This cap closes the bottom outlet of a 10-litre spray tank, carries the suction elbow, and comes off by gloved hand to drain the tank and clean its filter. The neck has a right-hand bottle thread, 43 mm over its ridge, pitch 4, ridge 1 mm high, 1.5 turns. Against the neck's end face lies the filter's rim, 26.8 across and 1.6 thick, which sets the gap; an O-ring 29 x 2 is to seal round it, and the filter should come away with the cap. The elbow screws in with G3/8, 8 mm long, on the cap's axis. It carries 5 litres a minute with only the tank's head on it, under 0.01 bar per 10 cm of liquid. Farm chemicals wet it inside and out; 1,000 a year.

Threads, finger grip and seal seat in one piece call for a moulding. Acetal is springy, takes a tapped thread well and slides on a plastic neck.

The skirt is 12.8 mm deep with a wall of about 2.4. Its ridge overlaps the neck's by only 0.65 mm, so the moulding strips off its core without an unscrewing tool. Twelve ribs, 1.5 mm high, give a wet glove its hold.

On the floor a collar 1.3 mm high grips the filter's rim by 0.1 mm, so the filter comes away with the cap. The same collar carries the O-ring outside it. The rim holds the gap at 1.6 mm, which squeezes the 2 mm cord by a fifth however hard the cap is turned.

A boss 23 mm across makes the floor 10 mm deep at the port, enough for the elbow's 8 mm of G3/8.

CAD program (CadQuery, mm):

```python
"""Outlet cap. Mouth down, with the boss for the elbow on its floor."""

import math
import cadquery as cq

DRAFT = 1
OUTLET_D = 43
RIDGE_PITCH = 4
RIDGE_CREST = 1.2
RIDGE_FLANK = 35
RIDGE_SETBACK = 1.8
OUTLET_RIDGES = 1.5
RIDGE_PLAY, RIDGE_OVERLAP = 0.2, 0.65  # the caps' ridges are low enough to strip off their cores
CAP_T = 2.5
FILTER_SEAT_D, FILTER_SEAT_H, FILTER_GRIP = 29.4, 1.3, 0.1  # a collar in the outlet cap grips the filter's rim and carries the O-ring
DRAIN_D, DRAIN_FLOOR, DRAIN_THREAD_L, DRAIN_BOSS_D, DRAIN_RIBS, DRAIN_RIB_W, DRAIN_RIB_H = 48.5, 10, 12.8, 23, 12, 2, 1.5  # ribs for the fingers
DRAIN_CORNER_R, DRAIN_EDGE_R = 1.2, 2.4  # inside and outside of the outlet cap's floor
PORT_D = 16.66
FILTER_RIM_D = 26.8
FILTER_RIM_T = 1.6


def tan(a):
    return math.tan(math.radians(a))


def tapered(d, z0, z1):
    """A round boss from z0 up to z1, d across at z0 and narrowing by the draft."""
    length = z1 - z0
    return cq.Workplane(obj=cq.Solid.makeCone(d / 2, d / 2 - length * tan(DRAFT), length, cq.Vector(0, 0, z0)))


def thread_ridge(foot_d, crest_d, start, turns):
    """The right-hand ridge of a bottle thread about z, which begins at +y; its foot is sunk in the wall."""
    foot, crest = foot_d / 2 + math.copysign(0.4, foot_d - crest_d), crest_d / 2
    wide = RIDGE_CREST / 2 + abs(foot - crest) * tan(RIDGE_FLANK)
    helix = cq.Wire.makeHelix(RIDGE_PITCH, turns * RIDGE_PITCH, crest)
    return (
        cq.Workplane("XZ")
        .polyline([(foot, -wide), (crest, -RIDGE_CREST / 2), (crest, RIDGE_CREST / 2), (foot, wide)])
        .close()
        .sweep(cq.Workplane(obj=helix), isFrenet=True, transition="transformed")
        .rotate((0, 0, 0), (0, 0, 1), 90)
        .translate((0, 0, start))
    )


seat = FILTER_RIM_D - FILTER_GRIP

cap = tapered(DRAIN_D, -DRAIN_THREAD_L, CAP_T).faces(">Z").edges().fillet(DRAIN_EDGE_R)

# ribs, narrowing upwards on all sides
rib_l = DRAIN_RIB_H + 1.5
inset = DRAIN_THREAD_L * tan(DRAFT)
rib_foot = cq.Sketch().rect(rib_l, DRAIN_RIB_W).vertices().fillet(0.6)
rib_top = cq.Sketch().rect(rib_l - 2 * inset, DRAIN_RIB_W - 2 * inset).vertices().fillet(0.6 - inset)
rib = (
    cq.Workplane("XY", origin=(DRAIN_D / 2 - 1.5 + rib_l / 2, 0, -DRAIN_THREAD_L))
    .placeSketch(rib_foot, rib_top.moved(cq.Location(cq.Vector(0, 0, DRAIN_THREAD_L))))
    .loft(ruled=True)
)
for k in range(DRAIN_RIBS):
    cap = cap.union(rib.rotate((0, 0, 0), (0, 0, 1), k * 360 / DRAIN_RIBS))

cap = cap.union(tapered(DRAIN_BOSS_D, CAP_T, DRAIN_FLOOR))

# threaded bore, drawn tight under the neck's ridge with the seal squeezed to the thickness of the filter's rim
bore_d = OUTLET_D + RIDGE_PLAY
bore = tapered(bore_d + 2 * DRAIN_THREAD_L * tan(DRAFT), -DRAIN_THREAD_L, 0).faces(">Z").edges().fillet(DRAIN_CORNER_R)
under = RIDGE_CREST + RIDGE_OVERLAP * tan(RIDGE_FLANK) + 0.02
start = -FILTER_RIM_T - RIDGE_SETBACK - OUTLET_RIDGES * RIDGE_PITCH - under
cap = cap.cut(bore).union(thread_ridge(bore_d, OUTLET_D - 2 * RIDGE_OVERLAP, start, OUTLET_RIDGES))

# collar for the filter
collar = (
    cq.Workplane("XZ")
    .polyline([
        (seat / 2, 0),
        (FILTER_SEAT_D / 2, 0),
        (FILTER_SEAT_D / 2, -FILTER_SEAT_H),
        (seat / 2 + 0.3, -FILTER_SEAT_H),
        (seat / 2, 0.3 - FILTER_SEAT_H),
    ])
    .close()
    .revolve(360, (0, 0), (0, 1))
)
cap = cap.union(collar)

# port
cap = cap.cut(cq.Workplane("XY").circle(PORT_D / 2).extrude(DRAIN_FLOOR))

result = cap
```
